Four keys and three lamps of a garden robot lie under openings in its top panel, and this part covers them against rain while a finger presses the keys through it and the lamps shine through. Measured from the middle of the space for it, in mm, the openings are four 12 mm squares at x −17, y ±8 and ±24, and one of 18 × 46 at x 13, all in a flat field sunk 0.8 below the panel's top; the field ends at x 34.7 and y ±37.7, and two metal pins stand at x −53. It sees sun, hosing and wet grass, and 60,000 are needed a year.

The cover has to bend under a fingertip, pass light and stick down all round.

- PET film of 0.175 mm does this. It is thin enough to give over a 12 mm opening and to let the lamps shine through a dark tint. It must be a UV-stabilised outdoor grade: plain PET turns brittle in the sun, and would crack over the keys and let rain in.
- At 66 × 68 mm it overlaps the openings by 4 mm at the sides and by 10 mm or more at the ends. That is the land for the adhesive which keeps water out.
- It ends 1.7 mm short of the field's front edge and lies well below the panel's top, so nothing catches its edge.
- The corners have a radius of 4 mm, because a sharp corner peels first.
- A flat outline without holes is cut from sheet on a steel-rule die.

CAD program (OpenSCAD, mm):

```openscad
// Keypad film.

$fn = 96;

FILM = [66, 68];
FILM_T = 0.175;
FILM_R = 4;

module oblong(size, r) {
    offset(r) square([size[0] - 2 * r, size[1] - 2 * r], center = true);
}

linear_extrude(FILM_T) oblong(FILM, FILM_R);
```
